- Part of the drive that bends one finger of a robot hand: it turns a small shaft from a worm.
- Worm: hardened steel, module 0.7, one start, 8 mm pitch diameter, 5° lead angle. Its axis crosses 10.3 mm from the wheel's.
- Ratio: 18:1.
- Shaft: a seat 6.63 mm in diameter and 3.8 mm long, between two sprockets 6.5 mm across their tips. The wheel goes on over one of them.
- Room: 4.2 mm along the shaft, 7.3 mm radius, in a pocket whose corners are milled with a radius of 1.3 mm. The shaft can shift 0.1 mm either way.
- Torque: 2.6 N m while turning at the motor's peak; 3.5 N m at rest, when the finger carries a load as a hook.
- About half a turn from one end of travel to the other, greased, for a million cycles.
- -20 to 60 °C.
- 1,200 a year.

Ratio and centre distance fix 18 teeth of module 0.7, so the tip diameter is 14 mm. What remains is width, material and the hold on the shaft.

The wheel slides against a hardened worm, so it is phosphor bronze. It is 4 mm wide, nearly all of the room, because the teeth need it. At motor peak the tooth force is 2.617 N m / 6.3 mm = 415 N. Across one tooth, 1.07 mm thick at the pitch line, that is 97 MPa, just below the 100 MPa allowed for a cast tin bronze. The hook load gives 561 N and 131 MPa. It acts at rest, but it is this part's weak spot and needs a test.

The teeth lean by the worm's 5° and are hobbed straight through without a throat, so the mesh needs no exact place along the shaft. The price is that worm and tooth touch at a point until they have worn in, and whether the teeth last a million cycles needs a test.

The pocket is less patient. It leaves 0.1 mm on each side, and its rounded corners would rub on square ends of the teeth as soon as the shaft shifts. So the tips have a 0.4 mm chamfer at both ends, which keeps them off the corners over the whole shift. It ends at a radius of 6.6 mm, outside the pitch line at 6.3 mm, and takes nothing from the section that bears the shear.

The 6.65 mm bore slides onto the seat with 0.02 mm of play, and is bonded there with a retaining compound. It leaves a 2.1 mm rim under the teeth, and a 0.3 mm chamfer at one end leads it on.

A press would be too weak. A 6.6 mm bore, with 0.03 mm of interference, stretches the rim until it yields, at about 180 MPa in cast tin bronze, and the pressure on the seat then stops at 1.15 x 180 MPa x ln(5.43 / 3.3) = 103 MPa. With friction of 0.1 on 3.6 mm of length that holds 2.5 N m, so the hook load's 3.5 N m would turn the wheel on its shaft and let the load drop. On the same length a compound of 25 MPa shear strength holds 25 MPa x pi x 6.63 mm x 3.6 mm x 3.315 mm = 6.2 N m. Bore and seat are degreased first, and a jig keeps the wheel in the middle of the seat until the compound has set.

The model, in CadQuery:

```python
"""Finger worm wheel."""

import math
import cadquery as cq

MODULE = 0.7
BACKLASH = 0.03
WORM_D = 8
FINGER_WHEEL = (18, 4)
LEAD = math.pi * MODULE
LEAD_ANGLE = math.degrees(math.atan(MODULE / WORM_D))
LEAD_IN = 0.3
TIP_CHAMFER = 0.4  # clears the pocket's rounded corners
DRIVE_SEAT = 6.63
BOND = 0.02  # the gap for retaining compound


def polar(r, angle):
    return r * math.cos(math.radians(angle)), r * math.sin(math.radians(angle))


def gear_rim(teeth, width):
    """Involute teeth that lean at the worm's lead angle; a tooth points along +x in the middle plane. The hob cuts no throat."""
    r, pressure = MODULE * teeth / 2, math.radians(20)
    base, root = r * math.cos(pressure), r - 1.25 * MODULE
    involute = lambda a: math.tan(a) - a
    half = lambda q: math.degrees((LEAD / 2 - BACKLASH) / (2 * r) + involute(pressure) - involute(math.acos(min(1, base / q))))
    twist = math.degrees(width * math.tan(math.radians(LEAD_ANGLE)) / r)
    tip = r + MODULE
    profile = cq.Workplane("XY", origin=(0, 0, -width / 2)).moveTo(*polar(root, -twist / 2 - half(root)))
    for k in range(teeth):
        middle = 360 * k / teeth - twist / 2
        profile = (
            profile.threePointArc(polar(r, middle - half(r)), polar(tip, middle - half(tip)))
            .lineTo(*polar(tip, middle + half(tip)))
            .threePointArc(polar(r, middle + half(r)), polar(root, middle + half(root)))
            .lineTo(*polar(root, middle + 360 / teeth - half(root)))
        )
    return profile.close().twistExtrude(width, twist)


def make_finger_wheel():
    teeth, width = FINGER_WHEEL
    half, end, bore = width / 2, MODULE * (teeth + 2) / 2 - TIP_CHAMFER, DRIVE_SEAT + BOND  # end: the tips' radius at the wheel's faces
    # A ring with a V inside chamfers the tips at both ends
    ring = (
        cq.Workplane("XZ")
        .polyline([(end - 1, -half - 1), (end + half + 1, -half - 1), (end + half + 1, half + 1), (end - 1, half + 1), (end + half, 0)])
        .close()
        .revolve(360, (0, 0, 0), (0, 1, 0))
    )
    return (
        gear_rim(teeth, width)
        .cut(ring)
        .faces(">Z")
        .workplane(origin=(0, 0, 0))
        .cskHole(bore, bore + 2 * LEAD_IN, 90)
    )


result = make_finger_wheel()
```
